This deck closes a delivery robot's chassis. Casters hang below; cabinet and electronics stand above. The loaded robot weighs 100 kg and may rest on two casters. Origin midway between wheels, front −y.

- Chassis posts, M6: (±184,±104), (±77,±225)
- Wheel units, M6: (±134,67.5), (±134,−16.5); 5 mm pins: (123,69.5), (145,−12.5), (−145,69.5), (−123,−12.5)
- Caster hangers, M5: (±142±18,±176±57)
- Cabinet posts, M8 from below: (±95,−50), (±95,160)
- M4 from above: skirts (±198,±45), (±198,±160), (±88,±236); cover spacers (±183,−45), (±183,−135); lidar (±51,−150±18); camera (±13,−197); computer (−58±50,55±45); hatch (±62±7,176.5)
- Boards, M3: (80±70,20±45), (100,27), (70±40,112±25)
- Driver access: (±35,222)
- Cable grommets, 32 mm: (0,−75), (0,209)
- Light lead rises at x=−48, front edge
- Tyres, x=±157.5 outward, rise 4 mm past the underside, y=−14 to 37
- Skirt: ribs x=±210, walls y=±253

1,000 yearly.

Everything here is a flat pattern of holes, so I laser-cut it, powder-coat it and only then tap it, because powder would clog the threads. There are no bends.

Aluminium 5052 at 5 mm weighs about 2.5 kg; the same plate in steel would weigh about 7.4 kg. Five millimetres also gives the M5 caster threads one full diameter of engagement, and M4 and M3 more. Most screws therefore need no nuts.

The plate is 418 × 492 mm with 52 mm corners. Its sides stop 1 mm short of the skirt's ribs and so back them when a trolley hits.

Each side is cut out from x = 154 outward, between y = −33 and 39, which leaves 3.5 mm beside the risen tyre. Pin holes are 5.3 mm, so 5 mm pins locate the wheel units and still go in. Two 10 mm holes let a driver through to screws below. A slot from the front edge takes the light's lead without threading its plug through a hole.

The model, in FreeCAD:

```python
"""Top plate."""

import FreeCAD as App
import Part
from FreeCAD import Vector
from math import radians, tan

CLEAR = {3: 3.4, 4: 4.5, 5: 5.5, 6: 6.6, 8: 9}  # ISO 273 medium
BASE_HALF, BASE_R, BASE_BOW = 223, 66, 8
BASE_END = 260
PLATE_IN = 14
TOP_T = 5
TOP_Z = 186
POSTS = [(sx * x, sy * y) for x, y in ((184, 104), (77, 225)) for sx in (1, -1) for sy in (1, -1)]
SHELL_SCREWS = [(sx * x, y) for x, y in ((198, 45), (198, 160), (88, 236)) for sx in (1, -1)]
ARCH_X = 154
TOP_ARCH_Y = (-33, 39)
RAKE = 30
GUIDE_X = 134
GUIDE_MID = -5
BLOCK_H = 16
BLOCK_HOLES = [(0, -20), (0, 64)]
BLOCK_PINS = [(-11, -22), (11, 60)]
BLOCK_PIN_D = 5
ACCESS_D = 10
PIN_PLAY = 0.3
CARRIER_Z = 79
CASTER_X = 142
CASTER_Y = 176
CASTERS = [(sx * CASTER_X, sy * CASTER_Y) for sx in (1, -1) for sy in (-1, 1)]
HANGER_HOLES = [(x, y) for x in (-18, 18) for y in (-57, 57)]
DOCK_FEET = [(x, 222) for x in (-35, 35)]
LIGHT_LEAD_X = -48
CABLE_HOLES, CABLE_HOLE_D = [(0, -75), (0, 209)], 32
LIDAR_Y = -150
SEAT_HOLES = [(x, y) for x in (-51, 51) for y in (-18, 18)]
DEPTH_FOOT_Y = -197
COMPUTER_AT, COMPUTER_HOLES = (-58, 55), [(x, y) for x in (-50, 50) for y in (-45, 45)]
POWER_AT, POWER_SIZE = (80, 20), (150, 100)
MOTION_AT, MOTION_SIZE = (70, 112), (90, 60)
BOARD_MARGIN = 5
COVER_HOLES = [(x, y) for x in (-183, 183) for y in (-135, -45, 45, 135)]
COVER_POSTS = [(x, y) for x, y in COVER_HOLES if y < 0]
HATCH_X = (62, -62)
HATCH_Y = 191.5
HATCH_FEET = [(x, -15) for x in (-7, 7)]
SLOT_POSTS = [(x, y) for x in (-95, 95) for y in (-50, 160)]


def about(origin, points):
    return [(origin[0] + x, origin[1] + y) for x, y in points]


def lean(height, angle):
    return height * tan(radians(angle))


def board_holes(size):
    return [(sx * (size[0] / 2 - BOARD_MARGIN), sy * (size[1] / 2 - BOARD_MARGIN)) for sx in (1, -1) for sy in (1, -1)]


def round_corners(solid, r):
    """Rounds the upright edges of a solid."""
    return solid.makeFillet(r, [e for e in solid.Edges if e.BoundBox.ZLength > 1])


def panel(x0, x1, y0, y1, r, reach=8):
    """A block between these limits, with corners of radius r, that lies within reach on both sides of z = 0."""
    corner = Vector(min(x0, x1), min(y0, y1), -reach)
    return round_corners(Part.makeBox(abs(x1 - x0), abs(y1 - y0), 2 * reach, corner), r)


def plan(half, front, rear, r, bow, inset, thickness):
    """A level plate with round corners, whose front and rear are bowed."""
    a, front, rear = half - inset, front + inset, rear - inset
    p1, p2 = Vector(-a, front + bow, 0), Vector(a, front + bow, 0)
    p3, p4 = Vector(a, rear - bow, 0), Vector(-a, rear - bow, 0)
    outline = Part.Wire([
        Part.Arc(p1, Vector(0, front, 0), p2).toShape(),
        Part.LineSegment(p2, p3).toShape(),
        Part.Arc(p3, Vector(0, rear, 0), p4).toShape(),
        Part.LineSegment(p4, p1).toShape(),
    ])
    return round_corners(Part.Face(outline).extrude(Vector(0, 0, thickness)), r - inset)


def discs(points, d, reach=8):
    return [Part.makeCylinder(d / 2, 2 * reach, Vector(x, y, -reach)) for x, y in points]


def guide_y(z):
    """Midway between a wheel's two guides, at this height."""
    return GUIDE_MID + lean(z - CARRIER_Z, RAKE)


def block_points(points):
    """Where these points of the upper end blocks, which hang upside down, lie on their plate."""
    return [(side + x, guide_y(TOP_Z - BLOCK_H) - y) for side in (GUIDE_X, -GUIDE_X) for x, y in points]


TOP_SCREWS = POSTS + block_points(BLOCK_HOLES)
SEAT_SCREWS = about((0, LIDAR_Y), SEAT_HOLES)
HATCH_FOOT_SCREWS = [at for x in HATCH_X for at in about((x, HATCH_Y), HATCH_FEET)]
DEPTH_SCREWS = [(x, DEPTH_FOOT_Y) for x in (-13, 13)]
POWER_HOLES = board_holes(POWER_SIZE) + [(20, 7)]
BOARD_POSTS = about(POWER_AT, POWER_HOLES) + about(MOTION_AT, board_holes(MOTION_SIZE))

plate = plan(BASE_HALF, -BASE_END, BASE_END, BASE_R, BASE_BOW, PLATE_IN, TOP_T)
for side in (1, -1):  # room for the tyres when their buffers give
    plate = plate.cut(panel(side * ARCH_X, side * BASE_END, *TOP_ARCH_Y, 8))
plate = plate.cut(panel(LIGHT_LEAD_X - 8, LIGHT_LEAD_X + 8, -BASE_END, -205, 6))  # the light strip's lead comes up here

holes = discs(block_points(BLOCK_PINS), BLOCK_PIN_D + PIN_PLAY)
holes += discs(HATCH_FOOT_SCREWS, 4)
holes += discs(DOCK_FEET, ACCESS_D)  # a driver reaches the charging panel's screws
holes += discs(TOP_SCREWS, CLEAR[6])
holes += discs(SLOT_POSTS, CLEAR[8])
holes += discs(CABLE_HOLES, CABLE_HOLE_D)
holes += discs([hole for caster in CASTERS for hole in about(caster, HANGER_HOLES)], 5)
holes += discs([(x, end * y) for x, y in SHELL_SCREWS for end in (1, -1)], 4)
holes += discs(COVER_POSTS + SEAT_SCREWS + DEPTH_SCREWS + about(COMPUTER_AT, COMPUTER_HOLES), 4)
holes += discs(BOARD_POSTS, 3)

result = plate.cut(holes)
Part.show(result)
```
